The bracket that carries a robot arm is a channel of 6 mm stainless sheet, open downward and fixed at one end to an upright carriage plate. Arm loads twist it with up to 1.1 kNm, and this part must make it stiff against that. Measured from the carriage, the inside width is 281 mm at the plate and 245 mm at 510 mm. The walls are 220 mm deep at the plate, and their lower edges rise toward the arm at 6°. The channel's top has two windows, each 190 mm wide and 150 mm long, centred 220 and 410 mm out, and each wall has a 70 mm hole 320 mm out. Nuts on the channel's underside, 543 mm out, must stay reachable from below. A valve block sits inside, 410 mm out, with two M5 screws 116 mm apart across the channel and a row of ports 84 mm long facing down. Two 8 mm air hoses pass upward about 220 mm out. Quantity: 500 a year.

Left open, the channel twists like a flat strip. Taking about 610 mm of developed width, 1.1 × 10⁶ × 6 / (610 × 6³ / 3) gives 150 MPa and a large angle. Beside a top window only about 420 mm is left, which gives 218 MPa. Both are shear stresses, and 304 yields in shear at about 0.58 × 210 = 120 MPa, so the open channel would stay bent. Closing the underside turns it into a box.

I use 6 mm stainless 304, laser-cut and bent once, to match the walls it is welded to. The flat part tapers from 281 to 245 mm and lies 6 mm above the walls' lower edges, which leaves a corner for the weld. The bent-up end is a bulkhead that reaches the channel's top and holds the box square. Its upper corners are cut off by 12 mm to clear the channel's bends. Its lower edge stands about 510 mm out, 33 mm short of the nuts' centres, so a socket still fits.

A 160 × 120 mm window passes the hoses, and a 96 × 24 mm slot clears the valve ports. Both weaken the box locally, as do the channel's own windows and holes, so its twist is to be tested.

The part in build123d (millimetres):

```python
"""Belly plate."""

import math
from functools import cache
from typing import NamedTuple
from build123d import *

CLEARANCE = {2.5: 2.7, 3: 3.4, 4: 4.5, 5: 5.5, 6: 6.6, 8: 9, 10: 11, 12: 13.5}


class Screws(NamedTuple):
    d: float
    length: float
    count: int = 1
    radius: float = 0


BRACKET_SHEET, BRACKET_BEND, BRACKET_WIDTH, BRACKET_TIP, BRACKET_ROOT, BRACKET_DEPTHS = 6, 12, 244, 66, 695, (140, 220)
BRACKET_SPLAY = 2  # each side, widening toward the carriage
BRACKET_WINDOWS = (285, 475)
BRACKET_SLOPE = math.degrees(math.atan((BRACKET_DEPTHS[1] - BRACKET_DEPTHS[0]) / (BRACKET_ROOT + BRACKET_TIP)))
BELLY, BELLY_WINDOW = 512, (160, 120)  # closes the bracket to a box against the arm's twist
VALVES_AT = 410
VALVE_SCREWS = Screws(5, 16, 2, 58)


def sin(angle):
    return math.sin(math.radians(angle))


def cos(angle):
    return math.cos(math.radians(angle))


FLIP = Rot(180, 0, 0)


def circle_of(screws, z=0, down=False, start=None):
    """Places on a bolt circle, half a pitch off the x axis unless start says otherwise."""
    start = 180 / screws.count if start is None else start
    return at_angles(screws.radius, [start + 360 * k / screws.count for k in range(screws.count)], z, down)


def at_angles(radius, angles, z=0, down=False):
    return [Pos(radius * cos(a), radius * sin(a), z) * (FLIP if down else Pos()) for a in angles]


def outline(points, plane=Plane.XY):
    """A sketch through (x, y), (x, y, chamfer) or (x, y, 0, fillet)."""
    with BuildSketch(plane) as sketch:
        with BuildLine():
            Polyline(*[p[:2] for p in points], close=True)
        make_face()
        for p in points:
            if len(p) > 2:
                corner = sketch.vertices().sort_by_distance((*p[:2], 0))[0]
                fillet(corner, p[3]) if len(p) > 3 else chamfer(corner, p[2])
    return sketch.sketch


class Fold(NamedTuple):
    """A bent sheet. The web lies under z = 0; a leg hangs from its edge at y = side x edge, between the two x of span.
    The leg's sketch has its y from the end of the bend."""
    web: Sketch
    leg: Sketch
    edge: float
    span: tuple
    sheet: float
    bend: float
    sides: tuple = (1, -1)
    splay: float = 0  # turns the bend line about the origin


def fold(f):
    outside = f.sheet + f.bend
    with BuildSketch(Plane.YZ.offset(f.span[0])) as corner:
        with Locations((f.edge, -outside)):
            Circle(outside)
            Circle(f.bend, mode=Mode.SUBTRACT)
            Rectangle(outside, outside, align=Align.MIN, mode=Mode.INTERSECT)
    bend = extrude(corner.sketch, f.span[1] - f.span[0], dir=(1, 0, 0), mode=Mode.PRIVATE)
    leg = extrude(Plane((0, f.edge + f.bend, -outside), (1, 0, 0), (0, 1, 0)) * f.leg, f.sheet, dir=(0, 1, 0), mode=Mode.PRIVATE)
    wing = [Rot(0, 0, f.splay) * part for part in (bend, leg)]
    extrude(f.web, f.sheet, dir=(0, 0, -1))
    add(wing)
    if -1 in f.sides:
        mirror(wing, Plane.XZ)


def belly_fold():
    """y runs from the carriage toward the arm, z down; the leg is the bulkhead that ends the box."""
    outside = BRACKET_SHEET + BRACKET_BEND
    wide, narrow = ((BRACKET_WIDTH / 2 - BRACKET_SHEET + (BRACKET_ROOT - y) * sin(BRACKET_SPLAY)) / cos(BRACKET_SPLAY) for y in (1, BELLY))
    height = (BRACKET_DEPTHS[1] - 2 * BRACKET_SHEET - BELLY * sin(BRACKET_SLOPE)) / cos(BRACKET_SLOPE) - outside
    with BuildSketch() as web:
        add(outline([(-wide, 0), (wide, 0), (narrow, BELLY - outside), (-narrow, BELLY - outside)]))
        with Locations((0, BRACKET_ROOT - BRACKET_WINDOWS[1])):
            RectangleRounded(*BELLY_WINDOW, 30, mode=Mode.SUBTRACT)
        with Locations((0, VALVES_AT)):
            SlotOverall(2 * VALVE_SCREWS.radius - 20, 24, mode=Mode.SUBTRACT)
            with Locations(*circle_of(VALVE_SCREWS, start=0)):
                Circle(CLEARANCE[VALVE_SCREWS.d] / 2 + 0.25, mode=Mode.SUBTRACT)
    bulkhead = outline([(-narrow, 0), (narrow, 0), (narrow, height, BRACKET_BEND), (-narrow, height, BRACKET_BEND)])
    return Fold(web.sketch, bulkhead, BELLY - outside, (-narrow, narrow), BRACKET_SHEET, BRACKET_BEND, (1,))


@cache
def make_belly_plate():
    with BuildPart() as plate:
        fold(belly_fold())
    return plate.part


result = make_belly_plate()
```
